- Core of a bureau's top. It ties the two sides together above the desk, and people will stand a lamp and books on it: 20 kg.
- Datum: underside z = 0, front edge y = 0 (back is +), x from the middle.
- Sides: inner faces at x = ±550, each with a housing 10 mm deep from z = 0 to 12.2, open at the rear.
- In front, a solid wood rail 26.5 mm thick is glued on. Its underside is rebated 10 mm deep and 12 mm high along the joint.
- Veneer 1.5 mm thick covers the upper face, which finishes at z = 28.
- Back panel: 6 mm thick, its outer face at y = 169, rising to z = 15. It has screw holes at x = 0 and ±360, and larger ones for wall straps at x = ±450, all at z = 8.
- A pigeonhole unit stands 1 mm below.
- Heated rooms with dry winters. 40 needed yearly.

The board is glued on three edges and veneered, so it must not move with the seasons: plywood, CNC-routed, 26.5 mm thick to finish at 28.

Alone over the 1100 mm span, 20 kg spread along it would bend it about 2 mm (169 mm wide, 6 GPa). After 1 mm it rests on the pigeonholes, so that is enough.

A 12 mm tongue along the underside runs 10 mm into both sides and under the front rail. One cutter setting makes all three edges, and the tongue is a little under half the thickness.

At the rear a rebate 6 mm deep and 16 mm high lets the back panel in, so its edge is hidden from above. Pilot holes behind it take three 3 x 25 screws for the back and two 4 x 40 screws for the wall straps. The longer screws have 34 mm, less the thickness of the strap, in the core.

The part in CadQuery (millimetres):

```python
"""Top."""

import cadquery as cq

WIDTH = 1200
VENEER = 1.5  # sawn walnut on the upper face; not drawn here
PLINTH = 20  # stands out before and beside the case
CASE_X = WIDTH / 2 - PLINTH
CASE_D = 474
SIDE_T = 30
INNER_X = CASE_X - SIDE_T
HOUSING = 10
BOARD_T = 6
BACK_REBATE = 16
PANEL_T = 28
CORE_T = PANEL_T - VENEER
TOP_Y = 305
TONGUE_T = 12
BACK_SCREW = (3, 25)
BACK_SCREW_X = (-360, 0, 360)
ANCHOR_SCREW, ANCHOR_X = (4, 40), 450  # through the back into the top, for the straps that tie it to a wall against tipping
PILOT = {2: 1.6, 3: 2.1, 3.5: 2.5, 4: 2.8, 4.8: 3.4}

ON_FLOOR = (True, False, False)

depth = CASE_D - TOP_Y
top = (
    cq.Workplane("XY")
    .box(2 * INNER_X, depth, CORE_T, centered=ON_FLOOR)
    .union(
        cq.Workplane("XY", origin=(0, -HOUSING, 0))
        .box(2 * (INNER_X + HOUSING), depth + HOUSING, TONGUE_T, centered=ON_FLOOR)
    )
    .cut(  # for the back
        cq.Workplane("XY", origin=(0, depth - BOARD_T, 0))
        .box(WIDTH, BOARD_T, BACK_REBATE, centered=ON_FLOOR)
    )
)

rebate = cq.Workplane("XZ", origin=(0, depth - BOARD_T, BACK_REBATE / 2))
top = top.cut(
    rebate.pushPoints([(x, 0) for x in BACK_SCREW_X])
    .circle(PILOT[BACK_SCREW[0]] / 2)
    .extrude(BACK_SCREW[1] - BOARD_T + 1)
)
top = top.cut(
    rebate.pushPoints([(-ANCHOR_X, 0), (ANCHOR_X, 0)])
    .circle(PILOT[ANCHOR_SCREW[0]] / 2)
    .extrude(ANCHOR_SCREW[1] - BOARD_T)
)

result = top
```
